Behind a hatch in a robot's side stands an upright panel with all its blade fuses, so that they can be changed from outside. Datum: panel centre, x to the left, y downward, seen from the hatch, mm.

- Carrier: a bent tray flange behind it, y −31 to −10, with M4 nuts at (−95, −23), (0, −23) and (95, −23).
- Power board, 156 × 80, on M3 standoffs 10 high at x = −109, −36 and 37, y ±35.
- Fuse block, 66 wide and 64 high, flat on the panel; M4 screws at (81, ±38).
- Room: walls at x = ±121, with ledges that reach in to x = ±118; a battery socket begins at y = 57, and its bracket, just in front of the panel, at y = 48.
- A fuse may need a 50 N pull toward the hatch.
- Mounted units cover the flange screws.
- Needed: 150 a year, indoors.

Board and fuse block side by side set the size: 230 × 92, which stays clear of the walls, their ledges, the battery socket and its bracket.

The fuse block sits flat over one of the flange screws, so all three are countersunk flush. The panel must therefore be screwed to the tray before the block and board go on.

I laser-cut it from 3 mm 5052 and leave it flat; the tray's flange stiffens it. Below the flange it hangs free. A pull draws it away from the flange, so it bends at the screws. Even at the board's lower edge, 63 mm below them, a 50 N pull gives 3,150 N·mm, and over (230 − 3 × 9.2) × 3² / 6, which leaves out the three countersinks, that is 10 MPa.

The board's six standoffs screw into M3 threads in the sheet. The block's two M4 screws get clinch nuts, because the back cannot be reached once the panel is in place.

CAD program (OpenSCAD, mm):

```openscad
/* Fuse panel. */

$fn = 96;
eps = 0.01;

CLEAR_M4 = 4.5;
CLINCH_HOLE_M4 = 5.4;  // self-clinching nuts
SUNK_HEAD = 2.24;  // ISO 10642 head, in thread diameters

function pair(x, y) = [[x, -y], [x, y]];
function four(x, y) = concat(pair(-x, y), pair(x, y));

TRAY_T = 3;
FUSE_PANEL = [230, 92];
FUSE_PANEL_R = 3;
FUSE_PANEL_SCREWS = [for (x = [-95, 0, 95]) [x, -23]];
EAR_L = 12;
FUSE_BLOCK = [[81, 0], [64, 66, 20]];  // place and size
POWER_AT = [-36, 0];
POWER_SCREWS = concat(four(73, 35), pair(0, 35));

function about(centre, points) = [for (p = points) centre + p];

// The fuse block stands across the panel, with its ears along y
FUSE_NUTS = about(FUSE_BLOCK[0], pair(0, FUSE_BLOCK[1][0] / 2 + EAR_L / 2));
FUSE_THREADS = about(POWER_AT, POWER_SCREWS);

// Plain holes through the panel
module holes(points, d) {
    for (p = points)
        translate([p[0], p[1], -eps])
            cylinder(d = d, h = TRAY_T + 2 * eps);
}

module countersinks(points, d, mouth_d) {
    depth = (mouth_d - d) / 2;
    for (p = points)
        translate([p[0], p[1], TRAY_T - depth])
            cylinder(r1 = d / 2, r2 = mouth_d / 2 + eps, h = depth + eps);
}

module sunk_holes(points, m, d) {
    holes(points, d);
    countersinks(points, d, SUNK_HEAD * m + 0.2);
}

difference() {
    linear_extrude(TRAY_T)
        offset(r = FUSE_PANEL_R)
            square(FUSE_PANEL - 2 * [FUSE_PANEL_R, FUSE_PANEL_R], center = true);
    sunk_holes(FUSE_PANEL_SCREWS, 4, CLEAR_M4);
    holes(FUSE_NUTS, CLINCH_HOLE_M4);
    holes(FUSE_THREADS, 3);
}
```
